One axle is to serve both the hip and the knee of a walking robot: four per robot, twenty a year. Distances are from the leg's middle and the same on both sides.

The thigh's bearings (17 × 30 × 7) lie at 37 to 44, and their inner rings slide onto the axle. Inside them is the other link, bored 17. At the knee this is two plates, at 28 to 37, with a spacer between them. At the hip it is a hollow yoke, with walls at 27 to 37. The inner rings have to be clamped endwise against this link, so that link and axle turn as one.

The worst load is at the knee: 5.2 kN across the axle, shared by both bearings. The leg is hung on the robot as a finished unit, so the axle must go in and come out sideways.

A head or a collar would stop the axle from sliding through, so it is a plain bar, 16.99 mm in diameter, with a 0.5 mm chamfer at each end to find the bores. An M6 thread, 15 mm deep, in each end takes a screw and washer that clamp the rings.

The length is 87.4 mm. The rings' outer faces are 88 mm apart, so each end stays 0.3 mm inside and the washers press on the rings, not on the axle.

Each bearing puts 2.6 kN on the axle, 8 mm outboard of the middle of the knee plate that holds it. That makes 21 N m, or 44 MPa in a 17 mm bar with the tapped hole taken off. 42CrMo4 carries this many times over, and its surface stands being slid in and out.

It is turned between chuck and centre, and the ends are tapped in a jig.

CAD program (CadQuery, mm):

```python
"""Leg axle. Hip and knee: it slides through, and its two screws clamp the bearings' inner rings against the yoke, or against shin plates and spacer."""

import cadquery as cq

LEAD = 0.5
PITCH = {2: 0.4, 2.5: 0.45, 3: 0.5, 4: 0.7, 5: 0.8, 6: 1, 8: 1.25, 10: 1.5}
BEARINGS = {"6803": (17, 26, 5), "6804": (20, 32, 7), "6805": (25, 37, 7), "6903": (17, 30, 7)}
THIGH_IN = 37
AXLE = 17


def tapped(m, depth):
    core, end = round(m - PITCH[m], 1), depth + 2 * PITCH[m] + 0.5
    return [(m, 0), (m, depth), (core, depth), (core, end), (0, end + 0.3 * core)]


end, r = THIGH_IN + BEARINGS["6903"][2] - 0.3, (AXLE - 0.01) / 2

hole = (
    cq.Workplane("XZ", origin=(0, 0, end))
    .polyline([(0, 0), *[(d / 2, -depth) for d, depth in tapped(6, 15)]])
    .close()
    .revolve(360, (0, 0, 0), (0, 1, 0))
)

result = (
    cq.Workplane("XY")
    .cylinder(2 * end, r)
    .faces("|Z")
    .edges()
    .chamfer(LEAD)
    .cut(hole)
    .cut(hole.mirror("XY"))
)
```
